The roll axis of a robot's forearm is driven through two spur stages. This is the shaft between them, running in grease.

Measure along it from the outer face of the rear bearing. Two 9 × 24 × 7 mm ball bearings sit at 0 to 7 and 53 to 60 mm. A finished 92-tooth wheel, 10 mm wide, sits at 17 to 27 mm; it has a 12 mm bore and a keyway for a 4 × 4 × 8 mm key. The output gear has 136 teeth of module 1 and 20°, with a profile shift of −0.3. It spans 28 to 44 mm, and its axis is 75 mm away.

The output peaks at 130 N m, so the shaft carries 13.4 N m and about 1,900 N at the teeth, reversing constantly at up to 570 rpm. The wheel must never shift on its seat. Yearly need: 300.

At a 75 mm centre distance the pinion gets 14 teeth. Its root is then about as thick as the 12 mm seat, too small for a separate pinion with a bore and key, so I cut the teeth on the shaft itself.

Fourteen teeth would be undercut by the hob. A shift of +0.3 prevents that and matches the gear's −0.3. The teeth run from 27 to 45 mm, 1 mm past the gear on each side, so axial tolerance costs no contact.

At peak the flanks see about 1,450 MPa of contact pressure. That calls for 16MnCr5, case-hardened and ground.

The wheel's seat is 12.02 mm, a light press on the 12 mm bore, with a key slot 2.4 mm deep. The wheel goes on from the rear until it meets the end face of the teeth. Behind each 9 mm journal, a shoulder of 11.5 or 12 mm locates the bearing's inner ring.

The model, in CadQuery:

```python
"""J4 countershaft."""

import math
import cadquery as cq

PRESS = 0.02
WRIST_BACKLASH = 0.01
CHAMFER = 0.3

# Pinion
MODULE, TEETH, SHIFT = 1, 14, 0.3
TIP = MODULE * (TEETH + 2 + 2 * SHIFT)
PINION_START, PINION_END = 27, 45

# Shaft
SEAT_D = 12
WHEEL_SEAT = SEAT_D + PRESS
WHEEL_AT, WHEEL_WIDTH = 17, 10
BEARING_D, BEARING_WIDTH = 9, 7
COLLAR_D, COLLAR_END = 11.5, 53
LENGTH = COLLAR_END + BEARING_WIDTH

COUNTER_KEY, KEY_LENGTH = 4, 8  # DIN 6885 width, length


def polar(radius, angle):
    return radius * math.cos(angle), radius * math.sin(angle)


def gear(module, teeth, shift, tip, level, width, backlash=WRIST_BACKLASH):
    """Involute spur teeth of 20 degrees; a tooth is centred on the first cross axis."""
    pressure, pitch_r = math.radians(20), module * teeth / 2
    base_r, tip_r = pitch_r * math.cos(pressure), tip / 2
    root_r = tip_r - 2.25 * module
    at_base = (math.pi / 2 + 2 * shift * math.tan(pressure) - backlash / module) / teeth + math.tan(pressure) - pressure
    flank = [base_r + (tip_r - base_r) * (k / 5) ** 2 for k in range(6)]

    def on_flank(r, tooth, side):
        roll = math.acos(min(base_r / r, 1))
        return polar(r, 2 * math.pi * tooth / teeth + side * (at_base - math.tan(roll) + roll))

    outline = cq.Workplane("XY", origin=(0, 0, level)).moveTo(*on_flank(root_r, 0, -1))
    for k in range(teeth):
        if k > 0:
            outline = outline.lineTo(*on_flank(root_r, k, -1))
        rising = [on_flank(r, k, -1) for r in flank]
        falling = [on_flank(r, k, 1) for r in reversed(flank)]
        outline = (
            outline.lineTo(*rising[0])
            .spline(rising[1:], includeCurrent=True)
            .lineTo(*falling[0])
            .spline(falling[1:], includeCurrent=True)
            .lineTo(*on_flank(root_r, k, 1))
        )
    return outline.close().extrude(width)


bearing_r, seat_r, tip_r, collar_r = BEARING_D / 2, WHEEL_SEAT / 2, TIP / 2, COLLAR_D / 2

shaft = (
    cq.Workplane("XZ")
    .polyline([
        (0, 0),
        (bearing_r - CHAMFER, 0),
        (bearing_r, CHAMFER),
        (bearing_r, BEARING_WIDTH),
        (seat_r - CHAMFER, BEARING_WIDTH),
        (seat_r, BEARING_WIDTH + CHAMFER),
        (seat_r, PINION_START),
        (tip_r - CHAMFER, PINION_START),
        (tip_r, PINION_START + CHAMFER),
        (tip_r, PINION_END - CHAMFER),
        (tip_r - CHAMFER, PINION_END),
        (collar_r, PINION_END),
        (collar_r, COLLAR_END - CHAMFER),
        (collar_r - CHAMFER, COLLAR_END),
        (bearing_r, COLLAR_END),
        (bearing_r, LENGTH - CHAMFER),
        (bearing_r - CHAMFER, LENGTH),
        (0, LENGTH),
    ])
    .close()
    .revolve(360, (0, 0, 0), (0, 1, 0))
)

pinion_width = PINION_END - PINION_START
tooth_gaps = (
    cq.Workplane("XY", origin=(0, 0, PINION_START))
    .circle(TIP / 2 + 1)
    .extrude(pinion_width)
    .cut(gear(MODULE, TEETH, SHIFT, TIP, PINION_START, pinion_width))
)

key_floor = SEAT_D / 2 - 0.6 * COUNTER_KEY
key_at = WHEEL_AT + WHEEL_WIDTH / 2
keyway = (
    cq.Workplane("YZ", origin=(key_floor, 0, key_at))
    .slot2D(KEY_LENGTH, COUNTER_KEY, 90)
    .extrude(COUNTER_KEY)
)

result = shaft.cut(tooth_gaps).cut(keyway)
```
